Users bolt their grippers to this face at the end of a 4 kg robot arm. The outside must follow ISO 9409-1-31.5-4-M5: a 40 h8 spigot, a 20 H7 recess 6 mm deep, four M5 threads at 45° on a 31.5 mm circle, and a 5 H7 dowel hole at 0° with 6 mm free for the tool's dowel. Behind it is a gear's output face, 40 mm across, with a 14 mm pilot standing 2.5 mm proud, M3 threads 6 mm deep at 90, 180 and 270° on the same circle, and a 5 mm locating pin standing 3 mm proud at 0°. The joint passes up to 12 N m of twist and 15 N m of bending. Its zero position must be visible from the side. Tools change often, in coolant; 3,000 a year.

Two stacks settle the thickness at 9 mm. The recess takes 6 mm and leaves a 3 mm floor, which covers the 2.5 mm pilot. The dowel hole goes right through: the gear's pin fills 3 mm from behind and the tool's dowel gets the other 6 mm.

I use C45 steel, because the M5 threads are used again and again and have only 1.75 mm of metal outside them. The disc is turned, so spigot, recess and pilot bore share one axis; the holes are milled afterwards.

The M5 threads go right through. A tool screw that reaches more than 9 mm in would press on the gear's face and force the flange off its three M3 screws, so the reach is limited to 8 mm. "M5 MAX 8 mm" is lasered on the tool's face, where it is seen whenever the tool is off. Its three short lines fit the 5.9 mm between a thread and a counterbore, and are marked after blackening, before the part is oiled. The user's manual must give the reach too: 5 to 8 mm, as a screw needs 5 mm of thread to hold. The metal itself doesn't stop a longer screw. Blind holes would, but in 9 mm they have room for only 5.5 mm of thread, and a screw that reached 6 mm would jam and feel tight with the gripper still loose.

Three M3 screws hold it to the gear. Their heads sit in 6 mm counterbores, 3.5 mm deep, so they stay below the tool's face. If the screws slipped, the pin would take 12 N m / 15.75 mm = 760 N. Hole mouths are broken 0.3 mm, a 2 mm dimple on the rim marks zero, and the part is blackened.

CAD program (build123d, mm):

```python
"""Tool flange. z runs from the wrist's centre toward the tool: the back is at z = 66 and the tool's face at z = 75. 0 degrees is +x."""

import math
from collections import namedtuple
from build123d import *

def slope(degrees):
    return math.tan(math.radians(degrees))


def ring_of(diameter, count, start=0, centre=(0, 0)):
    """The points of a bolt circle."""
    turns = [math.radians(start + 360 * k / count) for k in range(count)]
    return [(centre[0] + diameter / 2 * math.cos(t), centre[1] + diameter / 2 * math.sin(t)) for t in turns]


def disc(at, d):
    return [(*at, d / 2)]


WRIST_LENGTH = 75
DRAFT = 1
LEAD_IN = 0.5
EDGE_BREAK = 0.3  # on cut edges that a hand meets
PITCH = {3: 0.5, 4: 0.7, 5: 0.8, 10: 1, 12: 1}  # ISO metric; M10 and M12 are fine threads
CLEARANCE = {3: 3.4, 4: 4.5, 5: 5.5}
MARK = (2, 0.4)  # a zero mark's diameter and depth; each axis has a pair that stand side by side at 0
FLANGE_D, FLANGE_PCD, FLANGE_RECESS, FLANGE_RECESS_DEPTH, FLANGE_DOWEL, FLANGE_THICK = 40, 31.5, 20, 6, 5, 9


def point(axis, u, v, w):
    """u and v across an axis, w along it."""
    return Vector(*{"x": (w, u, v), "y": (u, w, v), "z": (u, v, w)}[axis])


def bends(rounds, inset=0):
    """For each round of an outline: its centre, its radius, and the first, middle and last point of its arc."""
    rounds = [(u, v, r - inset if r else 0) for u, v, r in rounds]
    headings = [math.atan2(b[1] - a[1], b[0] - a[0]) + math.asin((a[2] - b[2]) / math.dist(a[:2], b[:2]))
                for a, b in zip(rounds, rounds[1:] + rounds[:1])]
    for k, (u, v, r) in enumerate(rounds):
        come, go = headings[k - 1], headings[k]
        turn = (go - come) % math.tau if r >= 0 else -((come - go) % math.tau)
        yield (u, v), r, [(u + r * math.sin(h), v - r * math.cos(h)) for h in (come, come + turn / 2, go)]


def outline(rounds, axis="z", level=0, inset=0):
    """The closed wire of an outline, at a level along an axis."""
    if len(rounds) == 1:
        u, v, r = rounds[0]
        return Wire.make_circle(r - inset, Plane(point(axis, u, v, level), point(axis, 1, 0, 0), point(axis, 0, 0, 1)))
    arcs = [(r, [point(axis, *p, level) for p in ends]) for _, r, ends in bends(rounds, inset)]
    edges = []
    for (r, ends), (_, following) in zip(arcs, arcs[1:] + arcs[:1]):
        edges += [Edge.make_three_point_arc(*ends)] if r else []
        edges.append(Edge.make_line(ends[2], following[0]))
    return Wire(edges)


def drafted(rounds, axis, start, end, draft=DRAFT, inset=0):
    """An outline drawn from start to end along an axis; it shrinks on the way by the draft, or grows if that is negative."""
    if not draft:
        return Solid.extrude(Face(outline(rounds, axis, start, inset)), point(axis, 0, 0, end - start))
    shrink = abs(end - start) * slope(draft)
    return Solid.make_loft([outline(rounds, axis, start, inset), outline(rounds, axis, end, inset + shrink)], ruled=True)


def peg(at, d, axis, start, end, draft=DRAFT):
    return drafted(disc(at, d), axis, start, end, draft)


def prism(corners, axis, start, end):
    return drafted([(u, v, 0) for u, v in corners], axis, start, end, 0)


def slab(axis, start, end):
    """All that lies between two levels."""
    return prism([(-700, -700), (700, -700), (700, 700), (-700, 700)], axis, start, end)


Skim = namedtuple("Skim", "note level path")
Pocket = namedtuple("Pocket", "note outlines floor")
Undercut = namedtuple("Undercut", "note at d level bore width", defaults=[3])  # cut from within a bore
Seat = namedtuple("Seat", "note at d top bottom in_line", defaults=[False])  # IT7, with a lead-in; in_line: bored through the seat opposite
FarLead = namedtuple("FarLead", "note at d level")  # a lead-in at a bore's far end, cut from within the bore
Drill = namedtuple("Drill", "note points d top depth jig", defaults=[False])
Ream = namedtuple("Ream", "note points d top depth")
Sink = namedtuple("Sink", "note points m top depth")  # clearance hole with the countersink of ISO 10642
Tap = namedtuple("Tap", "note points m top depth jig", defaults=[False])  # jig: out of the mill's reach
Mouth = namedtuple("Mouth", "note points d top jig", defaults=[False])  # the broken edge of a hole
Break = namedtuple("Break", "note runs level fall", defaults=[0])
OUTSIDE = 200


def sign_of(side):
    return 1 if side[0] == "+" else -1


def spun(profile, side="+z", at=(0, 0), level=0):
    """A profile of (radius, height) revolved about a line along an axis."""
    solid = Solid.revolve(Face(Wire.make_polygon([(r, 0, h) for r, h in profile])), 360, Axis.Z)
    return Plane(point(side[1], *at, level), point(side[1], 1, 0, 0), point(side[1], 0, 0, sign_of(side))).location * solid


def drill_point(d, depth):
    return [(d / 2, -depth), (0, -depth - d / 2 * slope(31))]


def tap_drill(tap):
    """Diameter and full depth of the hole before it is tapped."""
    return round(tap.m - PITCH[tap.m], 2), tap.depth + 2 * PITCH[tap.m]


def removed(side, cut):
    """The solids that a feature takes away."""
    axis, up = side[1], sign_of(side)
    match cut:
        case Skim():
            return [slab(axis, cut.level, cut.level + up * OUTSIDE)]
        case Pocket():
            return [drafted(rounds, axis, cut.floor, cut.floor + up * OUTSIDE, 0) for rounds in cut.outlines]
        case Undercut():
            return [peg(cut.at, cut.d, axis, cut.level, cut.level - up * cut.width, 0)]
        case Seat():
            r, depth = cut.d / 2, abs(cut.top - cut.bottom)
            return [spun([(0, 0.6), (r + LEAD_IN + 0.6, 0.6), (r, -LEAD_IN), (r, -depth), (0, -depth)], side, cut.at, cut.top)]
        case FarLead():
            r = cut.d / 2 + LEAD_IN
            return [spun([(0, -0.1), (r + 0.1, -0.1), (r - 1, 1), (0, 1)], side, cut.at, cut.level)]
        case Break():  # cut by the program, and left out of the solid
            return []
        case Mouth():
            r = cut.d / 2 + EDGE_BREAK
            profile = [(0, 0.1), (r + 0.1, 0.1), (0, -r)]
        case Drill() | Ream():
            profile = [(0, 0.6), (cut.d / 2, 0.6), *drill_point(cut.d, cut.depth)]
        case Sink():
            hole, head = CLEARANCE[cut.m], 2.24 * cut.m + 0.2
            profile = [(0, 0.1), (head / 2 + 0.1, 0.1), (hole / 2, (hole - head) / 2), *drill_point(hole, cut.depth)]
        case Tap():
            core, depth = tap_drill(cut)
            profile = [(0, 0.6), (cut.m / 2, 0.6), (cut.m / 2, -cut.depth), (core / 2, -cut.depth), *drill_point(core, depth)]
    return [spun(profile, side, at, cut.top) for at in cut.points]


def machine(cuts):
    """Takes a list of features, side by side, out of the part being built."""
    for side, features in cuts.items():
        add([solid for cut in features for solid in removed(side, cut)], mode=Mode.SUBTRACT)


def zero_mark(at, level):
    return Drill("zero mark", [at], MARK[0], level, MARK[1], True)


def chamfered(corners):
    """A closed profile of (radius, z); a corner with a third number is broken by that much."""
    profile = []
    for k, (r, z, *size) in enumerate(corners):
        if not size:
            profile.append((r, z))
        for other in (corners[k - 1], corners[(k + 1) % len(corners)]) if size else ():
            share = size[0] / math.dist((r, z), other[:2])
            profile.append((r + share * (other[0] - r), z + share * (other[1] - z)))
    return profile


FLANGE_BACK = WRIST_LENGTH - FLANGE_THICK
FLANGE_PILOT = 14
FLANGE_SCREWS, FLANGE_GRIP, FLANGE_COUNTERBORE = ring_of(FLANGE_PCD, 4)[1:], 5.5, 6
TOOL_THREADS, TOOL_THREAD, TOOL_DOWEL = ring_of(FLANGE_PCD, 4, 45), 5, ring_of(FLANGE_PCD, 1)
# The tool threads go right through to the gear's face, so "M5 MAX 8 mm" is lasered on the tool's face; the mark is not drawn


def flange_profile():
    """ISO 9409-1-31.5-4-M5: a 40 h8 spigot and a 20 H7 recess."""
    outside, floor = (FLANGE_D - 0.02) / 2, WRIST_LENGTH - FLANGE_RECESS_DEPTH
    return chamfered([(FLANGE_PILOT / 2, FLANGE_BACK, 0.3), (outside, FLANGE_BACK, 0.3), (outside, WRIST_LENGTH, LEAD_IN),
                      (FLANGE_RECESS / 2, WRIST_LENGTH, LEAD_IN), (FLANGE_RECESS / 2, floor), (FLANGE_PILOT / 2, floor, EDGE_BREAK)])


FLANGE_CUTS = {"+z": [Drill("screw holes", FLANGE_SCREWS, CLEARANCE[3], WRIST_LENGTH, FLANGE_THICK + 0.3),
                      Pocket("counterbores", [disc(p, FLANGE_COUNTERBORE) for p in FLANGE_SCREWS], FLANGE_BACK + FLANGE_GRIP),
                      Tap("tool threads", TOOL_THREADS, TOOL_THREAD, WRIST_LENGTH, FLANGE_THICK + 2),
                      Ream("dowel hole", TOOL_DOWEL, FLANGE_DOWEL, WRIST_LENGTH, FLANGE_THICK + 1.5),
                      Mouth("counterbores", FLANGE_SCREWS, FLANGE_COUNTERBORE, WRIST_LENGTH), Mouth("tool threads", TOOL_THREADS, TOOL_THREAD, WRIST_LENGTH),
                      Mouth("dowel hole", TOOL_DOWEL, FLANGE_DOWEL, WRIST_LENGTH)],
               "+x": [zero_mark((0, FLANGE_BACK + 3), FLANGE_D / 2)]}
profile = flange_profile()
cuts = FLANGE_CUTS
groove = None

with BuildPart() as piece:
    with BuildSketch(Plane.XZ):
        Polygon(*profile, align=None)
        if groove:
            with Locations((groove.bottom / 2, groove.start)):
                Rectangle(5, groove.end - groove.start, align=Align.MIN, mode=Mode.SUBTRACT)
    revolve(axis=Axis.Z)
    machine(cuts or {})

result = piece.part
```
